At the robot's wrist an air cylinder pushes a rack, which turns a pinion and lays the tool plate flat. You design the body around them. Datum is the pinion's axis, lying across.

- Pinion: 40.5 over its teeth, 16 wide. Two bearings, 24 x 6, inner faces at 9 to each side.
- Rack: upright, 24.25 behind the axis, in a bronze liner 18 across with a 20 mm collar on top. Its end comes out below by 30.
- Cylinder: face 52 above the axis, boss 21 x 2, four M5 on 32.5 square.
- Tool plate: its back turns 32 from the axis, from facing forward to facing down. Its arms pass at 30 to each side.
- A vacuum manifold on the near side, 31 behind and 4 above the axis, two M3, 26 apart.

The cylinder pushes with 400 N; tool load 3 kg. Knocks are likely. 200 a year.

Three bores must agree here: bearing seats, rack and cylinder. So it is one 6061 block, milled, then painted against knocks.

The pinion goes in from one side through a 43 mm bore, 1.25 clear of its teeth. The near bearing sits at the bottom of that bore. The other one belongs in a lid, for which the 48 mm width leaves 6 before the tool's arm.

The rack's 18 mm bore runs right through, since the rack comes out below, and it cuts into the pinion's room where the two mesh. Its top is opened to 21 for 5 deep. That one step seats the liner's collar and centres the cylinder, so rack and piston line up.

The front and the underside lie 29 from the axis, and the corner between them is rounded to 29 about it. The tool plate's back turns past at 32; a square corner would reach 41 and be hit.

The model, in CadQuery:

```python
"""Flip housing."""

import math
import cadquery as cq


def grid(first, second):
    return [(a, b) for a in first for b in second]


def both(size):
    return (-size, size)


def polar(radius, angle):
    return (radius * math.cos(math.radians(angle)), radius * math.sin(math.radians(angle)))


def circle(diameter, count, start=0):
    return [polar(diameter / 2, start + 360 * k / count) for k in range(count)]


PITCH = {3: 0.5, 4: 0.7, 5: 0.8, 6: 1, 8: 1.25, 10: 1.5, 12: 1.75}
BEARINGS = {6001: (12, 28, 8, 17.1), 6004: (20, 42, 12, 27), 6901: (12, 24, 6, 15.8), 7004: (20, 42, 12, 27), 7007: (35, 62, 14, 44)}  # bore, outside, width, inner ring
LEAD_IN = 0.5
PRESS = 0.01
MODULE = 1.5
PINION_TEETH = 25
PINION_W = 16
RACK_D = 14
PINION_R, RACK_PITCH = MODULE * PINION_TEETH / 2, RACK_D / 2 - MODULE
LINER_D = 18
FLIP_BOSS = (21, 2)
RACK_X = -PINION_R - RACK_PITCH
FLIP_SIDE = 47
FLIP_HOLES = grid(both(16.25), both(16.25))
FLIP_TOP, FLIP_R, FLIP_W, FLIP_ROOM = 52, 29, 48, 43
LINER_SEAT = FLIP_TOP - FLIP_BOSS[1] - 3
FLIP_BEARING = BEARINGS[6901]
FLIP_SCREWS = circle(50.5, 4, 45)
OUTLET_AT, OUTLET_SCREWS = (-31, 4), grid((0,), both(13))


def tap(part, face, spots, m, depth):
    """A blind thread at its major diameter, with its tap drill two pitches deeper."""
    part = part.copyWorkplane(face).pushPoints(spots).hole(m, depth)
    return part.pushPoints(spots).hole(round(m - PITCH[m], 1), depth + 2 * PITCH[m])


rear, half, r = RACK_X - FLIP_SIDE / 2, FLIP_W / 2, FLIP_R

# workplanes on the outside, facing outwards
pinion_face = cq.Workplane("ZX", origin=(0, half, 0))
outlet_face = cq.Workplane("XZ", origin=(OUTLET_AT[0], -half, OUTLET_AT[1]))
rack_face = cq.Workplane("XY", origin=(RACK_X, 0, FLIP_TOP))

housing = (
    cq.Workplane("XZ")
    .polyline([(rear, FLIP_TOP), (rear, -16), (rear + 10, -r), (r, -r), (r, 22), (2, FLIP_TOP)])
    .close()
    .extrude(half, both=True)
)
for x, z, radius in [(rear, -16, 5), (rear + 10, -r, 5), (r, -r, r), (r, 22, 10)]:
    housing = housing.edges(cq.selectors.NearestToPointSelector((x, 0, z))).fillet(radius)

# pinion room, bearing seat and shaft passage
housing = (
    housing.copyWorkplane(pinion_face)
    .pushPoints([(0, 0)])
    .hole(FLIP_ROOM, half + PINION_W / 2 + 1)
    .pushPoints([(0, 0)])
    .hole(FLIP_BEARING[1] - PRESS, half + PINION_W / 2 + 1 + FLIP_BEARING[2])
    .pushPoints([(0, 0)])
    .hole(20)
)
housing = housing.edges(cq.selectors.NearestToPointSelector((0, half, 0))).chamfer(LEAD_IN)

# rack bore
housing = (
    housing.copyWorkplane(rack_face)
    .pushPoints([(0, 0)])
    .hole(LINER_D)
    .pushPoints([(0, 0)])
    .hole(FLIP_BOSS[0], FLIP_TOP - LINER_SEAT)  # seats the liner's collar and centres the cylinder
)
housing = housing.edges(cq.selectors.NearestToPointSelector((RACK_X, 0, FLIP_TOP))).chamfer(LEAD_IN)

housing = tap(housing, rack_face, FLIP_HOLES, 5, 14)
housing = tap(housing, pinion_face, FLIP_SCREWS, 3, 8)
housing = tap(housing, outlet_face, OUTLET_SCREWS, 3, 8)

result = housing
```
